Five leads, two of 5 mm, two of 3 mm and one of 3.6 mm, run through the middle of a hollow gear in our welding robot's elbow. The gear's inner hub turns at up to 2,000 rpm and would wear them through. Keep them off it, and keep the gear's grease away from them.

Count from the gear's mounting face, forward positive. The elbow's wall, in cast aluminium, has a 22 mm bore from -30 to -9 mm. The gear begins at -7 mm, and its hub, also bored 22 mm, ends at +6 mm. After it comes the slow output, with the same bore, to +44 mm. The gear goes on after your part and isn't removed in service. 24 a year.

A still sleeve between leads and hub solves both problems. I turn it from acetal rod, which is smooth to the leads and harmless if the hub ever brushes it.

The rear 21 mm is 22.1 mm in diameter and presses into the elbow's bore. The nose is 21.6 mm, so the hub runs round it with 0.2 mm of gap. Together with the slow output's bore, that gap is 37 mm long and narrow enough to hold back grease without a rubbing seal. The bore is 18 mm, which leaves a 1.8 mm wall.

A press fit in plastic can creep, so it isn't trusted alone. A 26 mm collar, 1.5 mm thick, sits in the 2 mm slot between wall and gear. If the tube ever creeps, it can move only 0.5 mm before the hub's face stops it; it would then rub, but not come out. The tube is 60 mm long and ends at +30 mm, well inside the slow output, so the leads never meet the fast hub. Both mouths are chamfered 0.4 mm.

The model, in FreeCAD:

```python
"""Cable tube. Keeps the leads off the fast hub of J4, the elbow's hollow gear, and the gear's grease away from them."""

import FreeCAD as App
import Part
from FreeCAD import Vector

LEAD_IN = 0.4
J4_SUNK, J4_HOLLOW, J4_WALL = 8, 22, 30
CABLE_TUBE_L, CABLE_TUBE_BORE, CABLE_TUBE_COLLAR = 60, 18, (26, 1.5)  # lines the hollow J4
CABLE_TUBE_PRESS, CABLE_TUBE_PLAY = 0.1, 0.4  # on the diameter: in the elbow, and in the reducer


def turned(profile):
    """A piece of revolution about z, from (radius, z) corners."""
    points = [Vector(r, 0, z) for r, z in profile]
    face = Part.Face(Part.makePolygon(points + points[:1]))
    return Part.makeSolid(face.revolve(Vector(0, 0, 0), Vector(0, 0, 1), 360))


bore, seat, nose, collar = CABLE_TUBE_BORE / 2, (J4_HOLLOW + CABLE_TUBE_PRESS) / 2, (J4_HOLLOW - CABLE_TUBE_PLAY) / 2, CABLE_TUBE_COLLAR[0] / 2
tail, shoulder, tip = -J4_WALL, -J4_SUNK - 1, CABLE_TUBE_L - J4_WALL
front = shoulder + CABLE_TUBE_COLLAR[1]

result = turned([(bore, tail + LEAD_IN), (bore + LEAD_IN, tail), (seat - LEAD_IN, tail), (seat, tail + 2 * LEAD_IN), (seat, shoulder), (collar, shoulder), (collar, front),
               (nose, front), (nose, tip - LEAD_IN), (nose - LEAD_IN, tip), (bore + LEAD_IN, tip), (bore, tip - LEAD_IN)])
Part.show(result)
```
